- Joins a drone's landing leg to the underside of its lower frame plate.
- Datum: where the leg's axis meets the plate's underside; x outward, z up.
- Leg: 16 mm tube, leaning 18° so that its foot is further out. Its upper end stops 4.5 mm short of the datum, measured along the leg.
- Plate: M3 holes at x = 12 and -7, y = ±16, with threads waiting above the plate.
- Load: 170 N straight up at the foot, 215.5 mm along the leg. That is 53 N across the leg and 11.3 N m at the plate.
- The leg must come out with hand tools, the socket staying on.
- A rail runs inboard: stay outside x = -17.
- Dry outdoor use. 100 a year.

The leaning bore, the flat flange and the clamp make an awkward shape to mill, and 100 a year pays for no mould. I print it in PA12 powder, flange down.

The tube enters 22 mm into a barrel of 21 mm outside, so the wall is 2.4 mm. Where the slit ends, the moment is 53 N × 206 mm = 10.9 N m. Over the barrel's 587 mm³ that is 19 MPa even without the gussets, well inside PA12's strength.

The 29 × 42 × 4 mm flange is shifted 2.5 mm outward. The load tips it over its outer edge, and the inner screws, 24 mm from that edge, take 170 N × 49.6 / 24 / 2, about 175 N each. Gussets 3 mm thick run from barrel to flange between the screws.

A 1.2 mm slit on the inboard side and one M3 cross screw pinch the tube, so that the leg can come out alone. At the tube's own 16 mm the bore would jam: sintered bores come out small, and the innermost 4.5 mm lie above the slit, where the barrel cannot spread. So the bore is a finished 16.2 mm, reamed if it prints tighter; closing on the tube takes about 0.6 mm of the slit.

CAD program (build123d, mm):

```python
"""Leg socket. Origin where the leg's axis meets the plate, +x outward."""

import math
from build123d import *

M3_PRINTED = 3.4
LEAD_IN = 0.5
SLIT = 1.2  # in a one-piece clamp
LOWER_Z = 215
TUBE_D = 16
SOCKET_BORE = TUBE_D + 0.2  # finished size; lets the tube slide in the closed ring above the slit
SLEEVE_D = 20
SKID_Z = SLEEVE_D / 2
SPLAY, LEG_START, LEG_L = 18, 7, 204
LEG_SHORT = (LOWER_Z - SKID_Z) / math.cos(math.radians(SPLAY)) - LEG_START - LEG_L
SOCKET_D, SOCKET_L, SOCKET_FLANGE = 21, 27, (29, 42, 4)
SOCKET_SHIFT = 2.5
SOCKET_HOLES = [(SOCKET_SHIFT + a * 9.5, b * 16) for a in (1, -1) for b in (1, -1)]
SOCKET_PINCH, SOCKET_LUG = (-12.5, -21.5), 9
ABOVE = (Align.CENTER, Align.CENTER, Align.MIN)
BELOW = (Align.CENTER, Align.CENTER, Align.MAX)
CUT = Mode.SUBTRACT
OVER = Rot(180, 0, 0)
TO_FRONT = Rot(90, 0, 0)  # turns +z to -y, and +y up


def outline(points, plane=Plane.XZ):
    with BuildSketch(plane) as sketch:
        with BuildLine():
            Polyline(*points, close=True)
        make_face()
    return sketch.sketch


def seat(place, d, depth, through=False):
    """Cuts a bore with a lead-in, down from a place on the piece's face."""
    r = d / 2
    far = [(r, LEAD_IN - depth), (r + LEAD_IN, -depth)] if through else [(r, -depth)]
    plane = Plane(place)
    section = outline([(0, 0), (r + LEAD_IN, 0), (r, -LEAD_IN), *far, (0, -depth)], Plane(place * TO_FRONT))
    revolve(section, Axis(plane.origin, plane.z_dir), mode=CUT)


SOCKET_LEAN = Rot(0, -SPLAY, 0)
SOCKET_SCREW = SOCKET_LEAN * Pos(SOCKET_PINCH[0], 0, SOCKET_PINCH[1]) * TO_FRONT

with BuildPart() as socket:
    with Locations(SOCKET_LEAN * Pos(0, 0, 5)):
        Cylinder(SOCKET_D / 2, SOCKET_L + 5, align=BELOW)
    with BuildSketch(Plane(SOCKET_SCREW)):
        SlotCenterPoint((2, 0), (0, 0), 8)
    extrude(amount=SOCKET_LUG / 2, both=True)
    for side in (1, -1):  # gussets between the screws
        extrude(outline([(0, 0), (side * 20, 0), (side * 20, -4), (side * 9, -16), (0, -16)], Plane.YZ.offset(SOCKET_SHIFT)), amount=1.5, both=True)
    split(bisect_by=Plane.XY, keep=Keep.BOTTOM)
    with BuildSketch():
        with Locations((SOCKET_SHIFT, 0)):
            RectangleRounded(*SOCKET_FLANGE[:2], 4)
        with Locations(*SOCKET_HOLES):
            Circle(M3_PRINTED / 2, mode=CUT)
    extrude(amount=-SOCKET_FLANGE[2])
    seat(SOCKET_LEAN * Pos(0, 0, -SOCKET_L) * OVER, SOCKET_BORE, SOCKET_L - LEG_SHORT)
    with Locations(SOCKET_LEAN * Pos(0, 0, -SOCKET_L - 1)):
        Box(SOCKET_D, SLIT, 19, align=(Align.MAX, Align.CENTER, Align.MIN), mode=CUT)
    with Locations(SOCKET_SCREW):
        Cylinder(M3_PRINTED / 2, 2 * SOCKET_LUG, mode=CUT)
    with Locations(*[SOCKET_SCREW * turn * Pos(0, 0, SOCKET_LUG / 2) for turn in (Location(), OVER)]):
        Cylinder(3.4, 6, align=ABOVE, mode=CUT)

result = socket.part
```
